This part holds down the spring-loaded signal button of a 1000 V DC fuse link, and must let go as soon as the link opens. Depths count from the centre of the eye in the button's tail.

- Eye: 0.8 mm hole through a flat 0.6 mm thick.
- Anchor: a brass plug in line with the eye. Its floor, with a 1.45 mm hole, lies from 47.5 to 47.8 mm deep. Its 4.3 mm bore is open at 52 mm, and is filled with solder after fitting.
- Pull: 9 N for years, at about 90 °C, in quartz sand.
- In service about 0.09 V lies across it and the spring in series. The spring has about 0.5 ohm and a section of 0.2 mm².
- Once the link opens, the full voltage appears. This part must then melt before the spring does.
- The ends must be long enough to pull taut by hand tool.
- 100,000 a year.

A hairpin through the eye needs no joint at the button, and both its ends can be soldered at the plug. Manganin takes solder and has a high resistance, so little current leaks through it in service.

The wire is 0.2 mm thick. Its two legs have 0.063 mm² together, under a third of the spring's section, so they melt first. The spring's pull gives 9 / 0.063 = 143 MPa. The legs have about 0.35 ohm in parallel; with the spring's 0.5 ohm, 0.09 V drives only 0.1 A.

The bend has a 0.4 mm radius to fit round the 0.6 mm flat. The legs then measure 1 mm over both, and pass the plug's 1.45 mm hole.

Each leg ends in a 5 mm tail to pull by. Once taut, it is folded back outward on a 0.5 mm radius, and lies wholly inside the plug, where the solder locks the hook.

CAD program (FreeCAD, mm):

```python
"""Indicator wire. A hairpin through the button's eye, wholly in the sand. Its tails are pulled taut, then folded into the plug.
z = 0 is the outer face of the end plate round the button. The eye's centre lies at z = -15, and depths run toward -z."""

from math import sqrt
import FreeCAD as App
import Part
from FreeCAD import Vector

BODY_L = 61
PLATE_T = 2.5
GASKET_T = 0.5
CUP_D = 4.9
CUP_T = 0.3
FLOOR_R = 0.6
BUTTON_H = 0.8
FLAT_T = 0.6
FLAT_L = 2.4
EYE_D = 0.8
TRAVEL = 4.5
SPRING_D = 4
SPRING_L = 8
WIRE_D, TAIL_L, TAIL_R, TAIL_SUNK = 0.2, 5, 0.5, 0.7
PLATE_Z = BODY_L / 2 + GASKET_T + PLATE_T  # end plate's outer face, from the link's middle
BORE_R = CUP_D / 2 - CUP_T
SPRING_Z = -BUTTON_H - SPRING_L
FLOOR_Z = SPRING_Z - FLOOR_R + sqrt(FLOOR_R**2 - (FLOOR_R - BORE_R + SPRING_D / 2) ** 2)  # floor of the cup round the button's spring, not of the plug; the spring sits in its radius
FLAT_Z = FLOOR_Z - CUP_T - TRAVEL
EYE_Z = FLAT_Z - FLAT_L / 2
WIRE_R, WIRE_TOP, WIRE_END = (FLAT_T + WIRE_D) / 2, EYE_Z - EYE_D / 2, TAIL_SUNK - 2 * PLATE_Z
blank = False

top = Vector(0, 0, WIRE_TOP + WIRE_R)
side = Vector(WIRE_R, 0, WIRE_TOP)
end = Vector(WIRE_R, 0, WIRE_END - (TAIL_L if blank else 0))

bend = Part.Arc(top, Vector(WIRE_R * sqrt(0.5), 0, WIRE_TOP + WIRE_R * sqrt(0.5)), side).toShape()
leg = Part.makeLine(side, end)
path = [bend, leg]
if not blank:
    tail = end + Vector(2 * TAIL_R, 0, 0)
    fold = Part.Arc(end, end + Vector(TAIL_R, 0, -TAIL_R), tail).toShape()
    path += [fold, Part.makeLine(tail, tail + Vector(0, 0, TAIL_L - fold.Length))]

profile = Part.Wire(Part.makeCircle(WIRE_D / 2, top, Vector(1, 0, 0)))
half = Part.Wire(path).makePipeShell([profile], True, False)
wire = half.fuse(half.mirror(Vector(0, 0, 0), Vector(1, 0, 0)))

result = wire
Part.show(result)
```
